The last shaft of a hobby servo turns the user's arm with 1.08 N m, 54 N at 20 mm. Datum: axis and lower face; mm.

- Arm: 25-tooth spline, 5.9 across, tip at 15.65, M3 screw. The case ends at 11.55.
- Driving pinion: ten teeth, module 0.5, 20°, shift +0.4, on 10.7 centres, from 0.3 to 4.8. Ratio 3.2:1.
- Bearings: one 9 outside, from 0 to 2.5, on a fixed post inside it; one of 6 bore, from 7.95 to 10.45, fixed in a cover that is lowered over the spline.
- Sensor shaft: 3 mm, split, 2.08 over flats, from 2.5 to 5.45, without play.
- Stop: a hardened 1.5 × 6.8 pin at radius 6, top at 7.6, 180 N. At mid-travel it stands opposite the driving pinion, in line with the sensor's flats; it turns 100° each way.
- Room: radius 8.75; from 4.8 to 7.3 another wheel comes within 3.45 of the axis.
- 300,000 a year.

Wheel, journal and spline are one piece, so no joint has to carry 1.08 N m. I cold-head it from C260 wire, which forms the flange, the bearing recess and the sensor's socket without cutting them from thick bar. The bearing faces are then turned, the teeth hobbed and the spline broached.

The wheel has 32 full teeth, 4.3 mm wide. With 135 N on 4 mm of contact the root stress is about 185 MPa. The lower bearing presses into an 8.99 mm recess. The upper one slides on a 5.99 mm journal, and a 6.5 mm collar stops 0.2 mm below it.

A 5.2 mm neck under the spline takes the broach's chips. It is the weakest section round the M3 thread, at 44 MPa in shear.

The socket is 2 mm wide, so the sensor's split shaft springs in it. The stop pin stands in a blind hole 3.5 mm deep, on solid brass.

The model, in build123d:

```python
"""Output gear."""

import math
from typing import NamedTuple
from build123d import *

HEIGHT = 42.9
DRAFT = 0.5
INSIDE_R = 0.3


class Gear(NamedTuple):
    module: float
    teeth: int
    shift: float
    face: float
    thinned: float  # its share of the mesh's backlash

    @property
    def pitch_r(self):
        return self.module * self.teeth / 2

    @property
    def tip_r(self):
        return self.pitch_r + self.module * (1 + self.shift)

    @property
    def root_r(self):
        return self.tip_r - 2.25 * self.module


PRESSURE_ANGLE, SHIFT = 20, 0.4
WHEEL_1 = Gear(0.3, 50, -SHIFT, 1, 0.04)
PINION_1 = Gear(0.3, 10, SHIFT, 2.3, 0.01)
PINION_3, OUTPUT_WHEEL = Gear(0.5, 10, SHIFT, 4.5, 0.01), Gear(0.5, 32, 0, 4.3, 0.03)
LEAD_IN, EDGE_BREAK = 0.3, 0.15  # the smaller at the mouth of the stop pin's hole
DECK_Z = 24
THRUST_H = 0.25
END_FLOAT = 0.2
FACE_GAP = 0.5
GEAR_1_Z = DECK_Z + THRUST_H
GEAR_3_Z = GEAR_1_Z + WHEEL_1.face + PINION_1.face
WHEEL_3_Z = GEAR_3_Z + PINION_3.face
OUTPUT_Z = WHEEL_3_Z - FACE_GAP - OUTPUT_WHEEL.face
SPLINE_TEETH, SPLINE_D, SPLINE_ROOT, SPLINE_L, SPLINE_LAND, SPLINE_CHAMFER = 25, 5.9, 5.25, 4.2, 0.13, 0.45
RUN_OUT_D, RUN_OUT_W = 5.2, 0.6  # a neck under the spline takes the broach's chips
ARM_SCREW, ARM_PITCH, ARM_THREAD, ARM_HOLE, ARM_SINK = 3, 0.5, 5.5, 6.5, 3.7
OUTPUT_L = HEIGHT - OUTPUT_Z
BEARING_W = 2.5
RELIEF_H = 0.25
UPPER_Z = 35.2
JOURNAL_D = 5.99
COLLAR_D = 6.5
COLLAR_Z = UPPER_Z - END_FLOAT
LOWER_SEAT = 8.99
LOWER_RELIEF = 7.4
SOCKET_L, SOCKET_W, SOCKET_DEPTH, SOCKET_SINK = 3.4, 2, 2.9, 3.2  # takes the potentiometer's flats
STOP_R = 6
STOP_BORE = 1.48
STOP_DEPTH = 3.5


def lean(height, draft=DRAFT):
    return height * math.tan(math.radians(draft))


def half_section(points):
    """A turned piece's section, from (radius, height) corners."""
    with BuildSketch(Plane.XZ) as section:
        with BuildLine():
            Polyline(points, close=True)
        make_face()
    return section.sketch


def tooth_gaps(gear, z):
    """The gaps between involute teeth at height z, with a tooth on +X."""
    pressure = math.radians(PRESSURE_ANGLE)
    base_r, foot_r = gear.pitch_r * math.cos(pressure), gear.root_r + 0.25 * gear.module
    start_r = max(base_r, foot_r)
    thickness = gear.module * (math.pi / 2 + 2 * gear.shift * math.tan(pressure)) - gear.thinned

    def flank(r):
        roll = math.acos(base_r / min(max(r, base_r), gear.tip_r))
        angle = math.pi / gear.teeth - thickness / (2 * gear.pitch_r) - math.tan(pressure) + pressure + math.tan(roll) - roll
        return r * math.cos(angle), r * math.sin(angle)

    with BuildSketch() as gap:
        with BuildLine():
            Spline([flank(start_r + (gear.tip_r + 0.005 - start_r) * (k / 4) ** 1.5) for k in range(5)])
            if start_r > foot_r:
                Line(flank(foot_r), flank(start_r))
            Polyline(flank(gear.tip_r + 0.005), flank(gear.tip_r + gear.module), (gear.tip_r + gear.module, 0))
            mirror(about=Plane.XZ)
            x, y = flank(foot_r)
            ThreePointArc((x, y), (gear.root_r, 0), (x, -y))
        make_face()
    with BuildSketch(Plane.XY.offset(z)) as gaps:
        with PolarLocations(0, gear.teeth, start_angle=180 / gear.teeth):
            add(gap.sketch)
    return gaps.sketch


def spline_outline():
    """The corners of the spline's section: straight flanks, with a land on each tip and root."""
    pitch = 2 * math.pi / SPLINE_TEETH
    corners = [(d / 2, (k + middle) * pitch + side * SPLINE_LAND / d) for k in range(SPLINE_TEETH) for d, middle in ((SPLINE_D, 0), (SPLINE_ROOT, 0.5)) for side in (-1, 1)]
    return [(r * math.cos(angle), r * math.sin(angle)) for r, angle in corners]


gear, top, collar, floor = OUTPUT_WHEEL, OUTPUT_L, COLLAR_Z - OUTPUT_Z, BEARING_W + RELIEF_H
spline, neck, r, tap_drill = top - SPLINE_L, top - SPLINE_L - RUN_OUT_W, SPLINE_D / 2, (ARM_SCREW - ARM_PITCH) / 2
with BuildPart() as output:
    with BuildSketch(Plane.XY.offset(spline)):
        Polygon(*spline_outline(), align=None)
    extrude(amount=SPLINE_L)
    revolve(half_section([(r - SPLINE_CHAMFER, top), (r + SPLINE_CHAMFER, top - 2 * SPLINE_CHAMFER), (r + SPLINE_CHAMFER, top)]), Axis.Z, mode=Mode.SUBTRACT)
    revolve(half_section([  # wheel, collar, journal and neck
        (0, floor + (SOCKET_SINK - SOCKET_W) / 2), (SOCKET_W / 2, floor + (SOCKET_SINK - SOCKET_W) / 2), (SOCKET_SINK / 2, floor),
        (LOWER_RELIEF / 2, floor), (LOWER_RELIEF / 2, BEARING_W), (LOWER_SEAT / 2, BEARING_W), (LOWER_SEAT / 2, LEAD_IN), (LOWER_SEAT / 2 + LEAD_IN, 0),
        (gear.tip_r, 0), (gear.tip_r, gear.face), (COLLAR_D / 2, gear.face), (COLLAR_D / 2, collar),
        (JOURNAL_D / 2, collar), (JOURNAL_D / 2, neck - LEAD_IN), (JOURNAL_D / 2 - LEAD_IN / 2, neck), (RUN_OUT_D / 2, neck), (RUN_OUT_D / 2, spline), (0, spline)]), Axis.Z)
    revolve(half_section([
        (0, top), (ARM_SINK / 2, top), (ARM_SCREW / 2, top - (ARM_SINK - ARM_SCREW) / 2), (ARM_SCREW / 2, top - ARM_THREAD),
        (tap_drill, top - ARM_THREAD), (tap_drill, top - ARM_HOLE), (0, top - ARM_HOLE - lean(tap_drill, 31))]), Axis.Z, mode=Mode.SUBTRACT)
    extrude(tooth_gaps(gear, 0), gear.face, dir=(0, 0, 1), mode=Mode.SUBTRACT)
    with BuildSketch(Plane.XY.offset(floor)):
        RectangleRounded(SOCKET_L, SOCKET_W, INSIDE_R)
    extrude(amount=SOCKET_DEPTH, mode=Mode.SUBTRACT)
    with Locations((-STOP_R, 0, gear.face)):  # the stop pin stands on the floor of a blind hole
        CounterSinkHole(STOP_BORE / 2, STOP_BORE / 2 + EDGE_BREAK, STOP_DEPTH, 90)

result = output.part
```
